A camera hood hangs on both ends of a motor shaft that tilts it. One such hub joins each shaft end to the hood's side.

- The shaft is 10 mm thick and ends 4 mm short of the hood's inner face. Its last 15 mm have a flat, 1 mm deep.
- The hood's side is 2 mm aluminium sheet, with three 4.5 mm holes on a 29 mm circle, at 60, 180 and 300 degrees from the flat's direction.
- Between the hood and the nearest screw heads on the motor's bracket there are 25 mm.
- At stall the motor gives 8 Nm, shared by two hubs.
- The hood must come off without disturbing the motor.
- 50 a year, outdoors.

The hub has to spread a small torque into thin sheet and grip a short shaft end, so it is a flange with a neck, turned from 6061 bar. It is 20 mm long, which leaves 5 mm to the bracket's screw heads.

The flange is 40 mm across and 7 mm thick. Three M4 threads go right through it, so the hood's screws come from outside and the hood lifts off while the hubs stay on the shaft. At stall each hub passes on 4 Nm, which is 276 N on the 29 mm circle, or 92 N a screw.

The neck is 20 mm thick with a 10 mm reamed bore. Its 5 mm wall gives an M4 set screw seven turns. That screw sits 14 mm from the hood, which is 10 mm in from the shaft's end, and so bears well inside the flat.

The part in CadQuery (millimetres):

```python
"""Tilt hub. z = 0 lies on the hood's side."""

import cadquery as cq

TILT_SHAFT_D = 10
TILT_HUB_D, TILT_HUB_L, TILT_HUB_PCD = 40, 20, 29


def turned(*steps):
    """A round piece, from (diameter, z)."""
    return (
        cq.Workplane("XZ")
        .polyline([(d / 2, z) for d, z in steps])
        .close()
        .revolve(360, (0, 0), (0, 1))
    )


hub = turned(
    (TILT_SHAFT_D, 0),
    (TILT_HUB_D - 1, 0),
    (TILT_HUB_D, 0.5),
    (TILT_HUB_D, 7),
    (20, 7),
    (20, TILT_HUB_L - 0.5),
    (19, TILT_HUB_L),
    (TILT_SHAFT_D + 1, TILT_HUB_L),
    (TILT_SHAFT_D, TILT_HUB_L - 0.5),
)
hub = hub.cut(
    cq.Workplane("XY")
    .polarArray(TILT_HUB_PCD / 2, 60, 360, 3)
    .circle(4 / 2)
    .extrude(TILT_HUB_L)
)
hub = hub.cut(cq.Workplane("YZ", origin=(0, 0, 14)).circle(4 / 2).extrude(12))

result = hub
```
